A small tachometer stator in a motor's end shield has to be turned a few degrees when the motor is timed, and then held fast. This part holds it and carries the sensor board. z in mm starts at the shield's clamping face, towards the board.
- Stator: 83.8 across, standing 0.4 proud of the face; its winding reaches z = 4.8 within radius 38.1.
- Shield: recess 102 across; three M3 screws, radius 46.3, at 30°, 150° and 270°.
- Board: 100 across, 1.6 thick, on the same screws. It must clear the winding, yet sit close to a turning magnet that ends at z = 3.9. Four leads, 0.6 thick, run straight up to it from the winding at radius 34.
- The brake begins at z = 12.4; screw heads are 3 high.
- Inside a warm, dry motor. 2,000 a year.

One ring does both jobs: it presses on the stator's rim and spaces the board. It is turned from 6061 tube, parted off, faced and drilled.

Thickness is the size that matters. At 5.5 mm, resting on the stator at z = 0.4, the ring puts the board at z = 5.9. That is 1.1 mm clear of the winding and 2 mm from the magnet, and the screw heads end 1.9 mm short of the brake.

The 80 mm bore overlaps the stator's edge by 1.9 mm and clears the winding by the same amount. The outside, 101.9 mm, centres the ring in the recess. Because the stator stands proud, the ring never touches the shield's clamping face and all the screw force goes into the clamping. With the 3 screws slackened, the stator turns under the ring. The brake covers those screws, so the stator is set on the bench before the brake goes on, with a tachometer magnet turning inside it. A turn of 3° moves the winding's leads 1.8 mm at radius 34, more than their 1.1 mm of free length allows, so each needs 2 mm of slack. The holes are 3.4 mm.

The model, in FreeCAD:

```python
"""Clamp ring. z = 0 is its face on the stator, 0.4 above the shield's clamping face."""

import math
import FreeCAD as App
import Part
from FreeCAD import Vector

POST_ANGLES = (30, 150, 270)
SLEEVE_R = 51
CLAMP_BORE = 80
CLAMP_T = 5.5
CLAMP_SCREW_R = 46.3
CLAMP_HOLE = 3.4


def polar(r, angle):
    return r * math.cos(math.radians(angle)), r * math.sin(math.radians(angle))


def ring_of(r, angles):
    return [polar(r, a) for a in angles]


def chamfered(corners):
    """Plain points from corners (r, z) and (r, z, chamfer)."""
    points = []
    for k, (r, z, *size) in enumerate(corners):
        if not size:
            points.append((r, z))
            continue
        for other in (corners[k - 1], corners[(k + 1) % len(corners)]):
            share = size[0] / math.dist((r, z), other[:2])
            points.append((r + (other[0] - r) * share, z + (other[1] - z) * share))
    return points


def turned(corners):
    """The half section (r, z) of a round piece, with chamfers."""
    points = [Vector(r, 0, z) for r, z in chamfered(corners)]
    return Part.Face(Part.makePolygon(points + points[:1]))


CLAMP_D = 2 * SLEEVE_R - 0.1
CLAMP_SECTION = [(CLAMP_D / 2, 0, 0.3), (CLAMP_D / 2, CLAMP_T, 0.3), (CLAMP_BORE / 2, CLAMP_T, 0.3), (CLAMP_BORE / 2, 0, 0.3)]

ring = turned(CLAMP_SECTION).revolve(Vector(0, 0, 0), Vector(0, 0, 1), 360)
holes = [
    Part.makeCylinder(CLAMP_HOLE / 2, CLAMP_T + 2, Vector(x, y, -1))
    for x, y in ring_of(CLAMP_SCREW_R, POST_ANGLES)
]

result = ring.cut(holes)
Part.show(result)
```
